In a robot's wrist a short shaft takes the turn of a large gear wheel inward to a small mitre gear. Distances run outward from the wrist's centre.

- Mitre gear: bore 10 mm, from 8 to 22 mm, pressed on, with a 3 × 12 key and an M4 end screw.
- Inner bearing 15 × 28 × 7, from 22 to 29 mm.
- A hollow trunnion, 28 mm in its bore, surrounds the shaft up to 30.5 mm and turns separately.
- Wheel: hub 33 mm, bore 14 mm, on a 0.5 mm shim seated at 39.5 mm; six M4 screws on a 26 mm circle and a 4 mm dowel on the same circle.
- Outer bearing 10 × 19 × 5, from 50.5 to 55.5 mm, behind a 0.5 mm shim.
- Torque up to 6.6 N m, both ways, in oil.
- 1,200 a year.

Every seat is round and on one axis, so the shaft is turned from both ends, and the seats are ground. The smallest section is under the mitre gear: 10 mm across, with a keyseat 1.8 mm deep and an M4 hole. Counting only the ring between hole and keyseat, 4 to 6.4 mm across, 6.6 N m gives 150 MPa of shear. 42CrMo4 bears that well, and it needs no hardening because the gears bring their own teeth.

From the inner end the steps are 10 mm for the gear, 15 for the bearing, and an 18 mm collar that backs the bearing's inner ring. Then comes a disc of 33 mm for the wheel. It starts at 31.5 mm, so it clears the trunnion by 1 mm. It is 8 mm thick, which gives the wheel's screws two diameters of thread, and its holes go right through. A 14 mm spigot centres the wheel, and a 10 mm journal ends the shaft.

CAD program (FreeCAD, mm):

```python
"""Cross shaft. Along z, outward from the wrist's centre at z = 0. Both its gears push it outward, against the shim at the outer bearing."""

import math
import FreeCAD as App
import Part
from FreeCAD import Vector


def polar(r, angle):
    return r * math.cos(math.radians(angle)), r * math.sin(math.radians(angle))


def circle_of(pcd, count, start=0):
    return [polar(pcd / 2, start + 360 * k / count) for k in range(count)]


PITCH = {2.5: 0.45, 3: 0.5, 4: 0.7, 5: 0.8, 6: 1, 8: 1.25, 12: 1.75}
TAP_DRILL = {2.5: 2.05, 3: 2.5, 4: 3.3, 5: 4.2, 6: 5, 8: 6.8, 12: 10.2}
SLIP = 0.02
PRESS = 0.012
HOUSED = 0.005  # interference of the inner bearing on its journal
DOWEL_D = 4
CHEEK_IN = 19.5
CHEEK_OUT = 58
TRUNNION_BEARING = (35, 47, 7)
SPINDLE_BEARING = (15, 28, 7)
CAP_BEARING = (10, 19, 5)
TRUNNION_SEAL = (40, 47, 4)
SHIM_T = 0.5  # nominal; each shim is picked in steps of 0.01
TRUNNION_Y = CHEEK_IN + TRUNNION_SEAL[2]
TRUNNION_END = TRUNNION_Y + TRUNNION_BEARING[2]
WHEEL_SEAT = 39.5
WHEEL_HUB = 33
WHEEL_BORE = 14
WHEEL_PCD = 26
LID_T = 4
LID_SPIGOT = 4
MITRE_FRONT = 8
MITRE_BACK = 22
MITRE_BORE = 10
MITRE_HUB = 18
MITRE_KEY = (3, 12)


def spin(profile):
    """Revolves corners (radius, height) about the z axis."""
    points = [Vector(r, 0, z) for r, z in profile]
    face = Part.Face(Part.makePolygon(points + points[:1]))
    return face.revolve(Vector(0, 0, 0), Vector(0, 0, 1), 360)


def tapped_hole(z, d, depth):
    """A blind tapped hole up from height z; it ends in the drill's point."""
    drill_d, end = TAP_DRILL[d], z + depth + 2.5 * PITCH[d]
    return spin([(0, z), (d / 2, z), (d / 2, z + depth), (drill_d / 2, z + depth), (drill_d / 2, end), (0, end + 0.3 * drill_d)])


def keyseat(x, z, width, length):
    """The cutter of a keyseat along z, centred at height z on the side at x."""
    r, half, floor = width / 2, (length - width) / 2, x - 0.6 * width
    a, b = Vector(floor, -r, z - half), Vector(floor, r, z - half)
    c, d = Vector(floor, r, z + half), Vector(floor, -r, z + half)
    outline = Part.Wire([
        Part.Arc(a, Vector(floor, 0, z - half - r), b).toShape(),
        Part.LineSegment(b, c).toShape(),
        Part.Arc(c, Vector(floor, 0, z + half + r), d).toShape(),
        Part.LineSegment(d, a).toShape(),
    ])
    return Part.Face(outline).extrude(Vector(0.6 * width + 1, 0, 0))


WHEEL_SPOTS, WHEEL_PIN_SPOTS = circle_of(WHEEL_PCD, 6, 30), [(WHEEL_PCD / 2, 0)]


def wheel_seat_holes(z, depth):
    """Six screws clamp a hypoid wheel on, and carry 42 N m by friction; a dowel clocks it."""
    screws = [Part.makeCylinder(4 / 2, depth, Vector(x, y, z - depth)) for x, y in WHEEL_SPOTS]
    pins = [Part.makeCylinder(DOWEL_D / 2, depth, Vector(x, y, z - depth)) for x, y in WHEEL_PIN_SPOTS]
    return screws + pins


def mitre_seat(apex):
    """The end of a shaft under a mitre gear: its outline, keyseat and end screw. The press fit alone carries 20 N m, so the key is not hammered."""
    r, tail, neck = (MITRE_BORE + PRESS) / 2, apex + MITRE_FRONT + 0.3, apex + MITRE_BACK + 0.5
    journal = (SPINDLE_BEARING[0] + HOUSED) / 2
    return ([(r - 0.3, tail), (r, tail + 0.3), (r, neck), (journal - 0.4, neck), (journal, neck + 0.4)],
            keyseat(MITRE_BORE / 2, (tail + neck) / 2, *MITRE_KEY), tapped_hole(tail, 4, 12))


CROSS_SEAT, CROSS_KEY, CROSS_END_HOLE = mitre_seat(0)
CROSS_HEAD, CROSS_NECK = TRUNNION_END + 1, CHEEK_OUT - LID_T - LID_SPIGOT
CROSS_END = CROSS_NECK + SHIM_T + CAP_BEARING[2]
CROSS_INNER = [*CROSS_SEAT, (CROSS_SEAT[-1][0], MITRE_BACK + SPINDLE_BEARING[2]), (MITRE_HUB / 2, MITRE_BACK + SPINDLE_BEARING[2]), (MITRE_HUB / 2, CROSS_HEAD), (WHEEL_HUB / 2, CROSS_HEAD)]
CROSS_OUTER = [(CAP_BEARING[0] / 2 - 0.4, CROSS_END), (CAP_BEARING[0] / 2, CROSS_END - 0.4), (CAP_BEARING[0] / 2, CROSS_NECK), (WHEEL_BORE / 2 - 0.4, CROSS_NECK),
               ((WHEEL_BORE - SLIP) / 2, CROSS_NECK - 0.4), ((WHEEL_BORE - SLIP) / 2, WHEEL_SEAT), (WHEEL_HUB / 2, WHEEL_SEAT)]
CROSS_HOLES = wheel_seat_holes(WHEEL_SEAT, WHEEL_SEAT - CROSS_HEAD)

shaft = spin([(0, CROSS_SEAT[0][1]), *CROSS_INNER, *CROSS_OUTER[::-1], (0, CROSS_END)])
shaft = shaft.cut(CROSS_KEY)
shaft = shaft.cut([CROSS_END_HOLE, *CROSS_HOLES])

result = shaft
Part.show(result)
```
